A trailing roller swings about the axis of a larger one on this arm. The arm bolts under a turning sleeve, 45 mm across, with four M4 threads on a 35 mm circle, at 45° to the arm; heights count from that face. A 20 mm shaft passes through the middle. The trailing roller's axis is 50 mm out. Its axle is a shoulder screw with an M8 thread 13 mm long, and its 10 mm shoulder bears 10 mm below the face. A fixed deck lies 4 mm above the face, outside a 54 mm hole, and the larger roller's top is 16 mm below it. The trailing roller presses sideways with 80 N at 58 mm below the face. The maker needs 60 a year.

The load hangs 53 mm below the middle of the arm, so it twists the arm: 80 × 53 = 4.2 N m. With a section of about 20 × 10 mm near the eye that gives some 9 MPa. Stiffness matters more, since any twist tilts the roller. C45 is about three times as stiff as aluminium in the same 10 mm.

The arm is milled from plate and blackened. A 44 mm hub matches the sleeve, a 10 mm radius rounds the tip, and straight tangents join them. The 24 mm middle hole clears the shaft by 2 mm all round. The screw heads hang 4 mm below the arm and stay 2 mm above the larger roller.

The axle's thread is 3 mm longer than the arm is thick. A 15 mm boss on top takes the rest, and ends 1 mm under the deck.

CAD program (build123d, mm):

```python
"""Swing arm. z = 0 is its underside, so the sleeve's face lies at z = 10; x points from the sleeve's axis to the trailing roller's."""

import math
from collections import namedtuple
from build123d import *

UP = (0, 0, 1)
Screws = namedtuple("Screws", "d length way seats sink standard", defaults=(0, "ISO4762"))  # seats: under the heads; sink: counterbore


def polar(radius, angle, z=None, about=(0, 0)):
    u, v = about[0] + radius * math.cos(math.radians(angle)), about[1] + radius * math.sin(math.radians(angle))
    return (u, v) if z is None else (u, v, z)


def circle_of(radius, first, count, z, about=(0, 0)):
    return [polar(radius, first + k * 360 / count, z, about) for k in range(count)]


CLEARANCE = {2: 2.4, 3: 3.4, 4: 4.5, 5: 5.5, 6: 6.6, 8: 9, 12: 13}
SHOULDER = {4: (3, 7, 7, 3, 2), 8: (6, 11, 13, 5.5, 4), 10: (8, 13, 16, 7, 5)}  # ISO 7379: thread, its length, head across, head high, key
SWING_REACH = 50
SWING_AT = -128
AXLE_D = 10
ARM_HUB = 44
ARM_Z = (126, 136)
SWING_SCREWS = Screws(4, 16, UP, circle_of(17.5, SWING_AT + 45, 4, ARM_Z[0]))


def facing(at, way, x_dir=None):
    """The place whose z points along way."""
    return Location(Plane(origin=at, z_dir=way, x_dir=x_dir or ((1, 0, 0) if abs(way[0]) < 1e-6 else Vector(way).cross(Vector(0, 0, 1)))))


def holes(points, way, profile):
    """Round holes from the points along way. The profile lists (diameter, depth)."""
    corners = [(0, profile[0][1])] + [(d / 2, depth) for d, depth in profile] + ([(0, profile[-1][1])] if profile[-1][0] else [])
    cutter = Solid.revolve(Face(Wire.make_polygon([(r, 0, z) for r, z in corners])), 360, Axis.Z)
    add([cutter.moved(facing(p, way)) for p in points], mode=Mode.SUBTRACT)


def axle_boss(reach):
    """Takes the whole thread of a roller's axle."""
    thread, length = SHOULDER[AXLE_D][:2]
    with BuildSketch() as eye:
        with Locations((reach, 0)):
            Circle(thread - 0.5)
    extrude(eye.sketch, amount=length)
    holes([(reach, 0, 0)], UP, [(thread, 0), (thread, length)])


thick, eye = ARM_Z[1] - ARM_Z[0], 10
lean = math.degrees(math.acos((ARM_HUB / 2 - eye) / SWING_REACH))
with BuildPart() as arm:
    with BuildSketch():
        with BuildLine():
            hub = ThreePointArc(polar(ARM_HUB / 2, lean), (-ARM_HUB / 2, 0), polar(ARM_HUB / 2, -lean))
            tip = ThreePointArc(polar(eye, -lean, about=(SWING_REACH, 0)), (SWING_REACH + eye, 0), polar(eye, lean, about=(SWING_REACH, 0)))
            Line(hub @ 1, tip @ 0)
            Line(tip @ 1, hub @ 0)
        make_face()
        Circle(12, mode=Mode.SUBTRACT)
    extrude(amount=thick)
    axle_boss(SWING_REACH)
    holes([Vector(u, v, 0).rotate(Axis.Z, -SWING_AT) for u, v, _ in SWING_SCREWS.seats], UP, [(CLEARANCE[4], 0), (CLEARANCE[4], thick)])

result = arm.part
```
